A folding truss block stays open because this piece ties two 9.5 mm bosses together, 80 mm apart on a level line. It turns on the first, the datum, and must snap on and off the second from above by finger, without play there. It has to hold 11 N of pull and 4 N of push. The first boss has a notch 1 mm deep underneath for the locked position, and one 0.6 mm deep for parking the piece 63.6° higher. Only 4 mm is free along the first boss, and 11 mm below the line of the bosses. We need 40 a year, for indoor use with up to twenty openings a day.

Two springs and two pairs of jaws are needed in a 4 mm gap, so I cut everything as one contour from 3 mm acetal sheet by laser. Acetal bends repeatedly without taking a set at modest strain.

The 5 mm bar runs above the bosses, which lets the hook drop over the second one. The hook's solid inner jaw takes push. Its outer jaw takes pull and has a 0.65 mm barb; a relief behind it lets it spring. At 11 N the section over the boss, about 4.1 × 3 mm, sees some 12 MPa as a straight bar, and the curved, tapering jaw beside it somewhat more.

The eye has 0.3 mm of play to turn. Its front rim is slit free as a 1.6 mm spring, whose nose rests in the 1 mm notch when locked and presses into the shallower one when parked. The nose reaches 10 mm below the line, within the 11 mm allowed.

The part in OpenSCAD (millimetres):

```openscad
// Lock strip. The eye is at the origin.

$fn = 96;

EDGE = 0.4;
BOSS_D = 9.5;
LOCK_SPAN = 80;  // from the first boss's axis to the second's, when locked
STRIP_THICKNESS = 3;
STRIP_BAR = 5;
STRIP_END_D = 20;
STRIP_JAW = 7;  // the jaws reach so far below the pivots
STRIP_PLAY = 0.3;
STRIP_FILLET = 2;
HOOK_BARB = 0.65;  // the outer jaw springs so far to let the boss in or out, at 28 N/mm and 34 MPa, which takes about 10 N at the hook; it rests unstrained
HOOK_RELIEF = [1.4, 0, 5.8];  // x, y, radius: it tapers that jaw to an even stress, above and beside the second boss
HOOK_PAD = 0.6;  // the jaw bears on the boss from so far above its axis down to the barb
HOOK_FILLET = 1;
HOOK_LEAD = [1, 2];  // flare of the inner and the outer jaw
EYE_LIP = 3.4;  // the solid jaws, which hold the boss and take the lock's push and pull, end so far behind and below the pivot
TAIL = 1.6;  // the eye's front rim is slit free as a spring of 3 N/mm, which carries none of the lock's load
TAIL_SLIT = 1.2;
TAIL_ROOT = 15;  // degrees above the line of the pivots
NOSE_D = 2.4;  // at the tail's end, under the boss
NOSE_GRIP = 1;  // it stands so far inside the boss's circle. Hooked, it rests unstrained in a notch as deep

eps = 0.01;
boss = BOSS_D / 2;
under_bar = STRIP_END_D / 2 - STRIP_BAR;
far = STRIP_END_D;
barb = boss - HOOK_BARB;
lip = -sqrt(pow(boss, 2) - pow(barb, 2));
throat = sqrt(pow(LOCK_SPAN, 2) - pow(lip, 2)) - LOCK_SPAN - boss;  // the inner jaw follows the boss's way out
slit = STRIP_END_D / 2 - TAIL - TAIL_SLIT / 2;
nose = STRIP_END_D / 2 - boss + NOSE_GRIP;

function polar(r, a) = r * [cos(a), sin(a)];

// a round end and its fillet under the bar, which leaves towards +x
module end() {
    y = under_bar - STRIP_FILLET;
    x = sqrt(pow(STRIP_END_D / 2 + STRIP_FILLET, 2) - pow(y, 2));
    circle(d = STRIP_END_D);
    difference() {
        polygon([[0, 0], [x, y], [x, under_bar + eps], [0, under_bar + eps]]);
        translate([x, y]) circle(STRIP_FILLET);
    }
}

module outline() {
    difference() {
        union() {
            end();
            translate([LOCK_SPAN, 0]) mirror([1, 0]) end();
            translate([0, under_bar]) square([LOCK_SPAN, STRIP_BAR]);
        }
        for (x = [-far, LOCK_SPAN - far / 2])
            translate([x, -STRIP_JAW - far]) square(far);
    }
}

module tail_slit() {
    intersection() {
        difference() {
            circle(slit + TAIL_SLIT / 2);
            circle(slit - TAIL_SLIT / 2);
        }
        polygon([[0, 0], polar(far, -45), polar(far, TAIL_ROOT)]);
    }
    for (a = [-45, TAIL_ROOT])
        translate(polar(slit, a)) circle(d = TAIL_SLIT);
}

module eye() {
    intersection() {
        circle(STRIP_END_D / 2 - TAIL);
        translate([-EYE_LIP, -EYE_LIP - far]) square(far);
    }
    circle(boss + STRIP_PLAY / 2);
    tail_slit();
}

module hook() {
    offset(r = HOOK_FILLET) offset(delta = -HOOK_FILLET)
        difference() {
            translate([HOOK_RELIEF[0], HOOK_RELIEF[1]]) circle(HOOK_RELIEF[2]);
            translate([-far / 2, HOOK_PAD - far]) square(far);
        }
    circle(boss);
    polygon([
        [0, 0],
        [-boss, 0],
        [throat, lip],
        [-boss - HOOK_LEAD[0], -STRIP_JAW],
        [-boss - HOOK_LEAD[0], -STRIP_JAW - eps],
        [barb + HOOK_LEAD[1], -STRIP_JAW - eps],
        [barb + HOOK_LEAD[1], -STRIP_JAW],
        [barb, lip]
    ]);
}

// the tail's nose
module nose() {
    hull()
        for (y = [-STRIP_END_D / 2 + NOSE_D / 2, -STRIP_END_D / 2 + nose - NOSE_D / 2])
            translate([0, y]) circle(d = NOSE_D);
}

// Cutter that rounds a corner at the jaws' lower ends.
// x: the rounding's centre, a: direction in which the jaw's side faces
module ease(x, a) {
    translate([x, EDGE - STRIP_JAW])
        difference() {
            polygon([[0, 0], polar(2 * EDGE, -90), polar(2 * EDGE, (a - 90) / 2), polar(2 * EDGE, a)]);
            circle(EDGE);
        }
}

// centre of the rounding between a jaw's end and a straight side that meets it at x
function ease_x(x, a) = x - EDGE * (1 + sin(a)) / cos(a);

module jaw_edges() {
    y = EDGE - STRIP_JAW;
    rim = sqrt(pow(STRIP_END_D / 2 - EDGE, 2) - pow(y, 2));
    inner = atan2(-STRIP_JAW - lip, -boss - HOOK_LEAD[0] - throat) + 90;
    outer = atan2(-STRIP_JAW - lip, HOOK_LEAD[1]) - 90;

    ease(-rim, atan2(y, -rim));
    ease(ease_x(-EYE_LIP, 0), 0);
    translate([LOCK_SPAN, 0]) {
        ease(-rim, atan2(y, -rim));
        ease(ease_x(-boss - HOOK_LEAD[0], inner), inner);
        ease(ease_x(barb + HOOK_LEAD[1], outer), outer);
        ease(rim, atan2(y, rim));
    }
}

linear_extrude(STRIP_THICKNESS)
    difference() {
        union() {
            difference() {
                outline();
                eye();
                translate([LOCK_SPAN, 0]) hook();
            }
            nose();
        }
        jaw_edges();
    }
```
